In a robot's forearm, a belt turns the outermost of three nested drive tubes, and this pulley sits on that tube's rear end. Measured forward from the pulley's rear face, the 65 mm tube begins at 8 mm, with a key 6 mm wide and 16 long centred at 21 mm; the first 7 mm must hold the outer ring of a thin ball bearing, 65 mm outside, in which the next tube runs. The belt has 8 mm pitch and is 20 mm wide. It comes from a 36-tooth pulley 184 mm away, which guides its rear edge, and drives 1:1 with up to 30 Nm at 3,400 rpm. Another pulley turns 2 mm behind the rear face, and a bearing sits 35 mm ahead of it. The room is dry and closed; 1,500 are needed a year.

The 1:1 drive fixes 36 teeth, which gives a tip diameter of 90.3 mm. At the pitch radius of 45.8 mm, 30 Nm is a belt pull of 655 N. I turn the pulley from 7075-T6 and mill the grooves.

One bore of 65.06 mm runs right through. It slips over the tube, and leaves the bearing's thin ring 0.06 mm for bonding, so that no press fit squeezes it. Between the keyway and the nearest groove 6.2 mm of metal remains.

The motor's pulley guides the rear edge of the belt, so a single rim, 97 mm across and 2 thick, guides the front edge here. Ahead of it a hub of 80 mm, 10 long, takes an M5 set screw opposite the keyway. The whole pulley is 34 mm long and clears the bearing ahead by 1 mm.

CAD program (CadQuery, mm):

```python
"""A4 tube pulley. z = 0 is the front face of its rim and z points to the rear: the brief's rear face is at z = 24, and the hub ends at z = -10."""

import math
import cadquery as cq

BOND_GAP = 0.06
KEY_WIDTH = 6
KEY_DEPTH = 2.8  # DIN 6885: depth in hub
BELT_PITCH = 8
REAR_TEETH = 36
GROOVE = (3.6, 2.6, 7, 1)  # ISO 13050 H8M: depth, root radius, flank angle, tip radius
PULLEY_RIM, PULLEY_FACE = 2, 22
EDGE = 0.5
PULLEY_LENGTH = PULLEY_RIM + PULLEY_FACE
BORE = 65 + BOND_GAP
HUB_D, HUB = 80, 10
SCREW_D = 5


def polar(radius, angle):
    return radius * math.cos(math.radians(angle)), radius * math.sin(math.radians(angle))


def tip_radius(teeth):
    return round(teeth * BELT_PITCH / math.tau - 0.69, 2)


def groove_side(teeth):
    """One side of a groove on the +x axis: its bottom, the ends of its flank, and the middle and end of its tip arc."""
    depth, root_r, angle, tip_r = GROOVE
    tip, along, across = tip_radius(teeth), cq.Vector(*polar(1, angle)), cq.Vector(*polar(1, angle + 90))
    low = cq.Vector(tip - depth + root_r, 0) + across * root_r
    beside = low + across * tip_r
    flank = along * (math.sqrt((tip - tip_r) ** 2 - beside.dot(across) ** 2) - beside.dot(along))
    centre = beside + flank
    outward = centre.normalized()
    middle = centre + (outward - across).normalized() * tip_r
    points = [cq.Vector(tip - depth, 0), low, low + flank, middle, outward * tip]
    return [(point.x, point.y) for point in points]


def belt_grooves(teeth, start, length):
    bottom, low, high, middle, tip = groove_side(teeth)
    groove = (
        cq.Workplane("XY", origin=(0, 0, start))
        .moveTo(low[0], -low[1])
        .threePointArc(bottom, low)
        .lineTo(*high)
        .threePointArc(middle, tip)
        .lineTo(tip[0] + 2, tip[1])
        .lineTo(tip[0] + 4, 0)
        .lineTo(tip[0] + 2, -tip[1])
        .lineTo(tip[0], -tip[1])
        .threePointArc((middle[0], -middle[1]), (high[0], -high[1]))
        .close()
        .extrude(length)
        .val()
    )
    return cq.Workplane("XY").polarArray(0, 0, 360, teeth).eachpoint(lambda loc: groove.moved(loc))


tip_r = tip_radius(REAR_TEETH)
rim_r = (round(2 * tip_r) + 7) / 2
hub_r = HUB_D / 2
bore_r = BORE / 2

# The stepped blank with its edges broken
wheel = (
    cq.Workplane("XZ")
    .polyline([
        (hub_r - EDGE, -HUB),
        (hub_r, -HUB + EDGE),
        (hub_r, 0),
        (rim_r - EDGE, 0),
        (rim_r, EDGE),
        (rim_r, PULLEY_RIM - EDGE),
        (rim_r - EDGE, PULLEY_RIM),
        (tip_r, PULLEY_RIM),
        (tip_r, PULLEY_LENGTH - EDGE),
        (tip_r - EDGE, PULLEY_LENGTH),
        (bore_r + EDGE, PULLEY_LENGTH),
        (bore_r, PULLEY_LENGTH - EDGE),
        (bore_r, -HUB + EDGE),
        (bore_r + EDGE, -HUB),
    ])
    .close()
    .revolve(360, (0, 0, 0), (0, 1, 0))
)

wheel = wheel.cut(belt_grooves(REAR_TEETH, PULLEY_RIM, PULLEY_FACE))

# Keyway
reach = round(BORE) / 2 + KEY_DEPTH
keyway = cq.Workplane("XY", origin=(0, 0, -HUB)).box(reach, KEY_WIDTH, HUB + PULLEY_LENGTH, centered=(False, True, False))
wheel = wheel.cut(keyway)

# Set screw hole, tapped through the hub's wall opposite the keyway
screw_hole = cq.Workplane("YZ", origin=(-hub_r, 0, -HUB / 2)).circle(SCREW_D / 2).extrude((HUB_D - BORE) / 2 + 1)
wheel = wheel.cut(screw_hole)

result = wheel
```
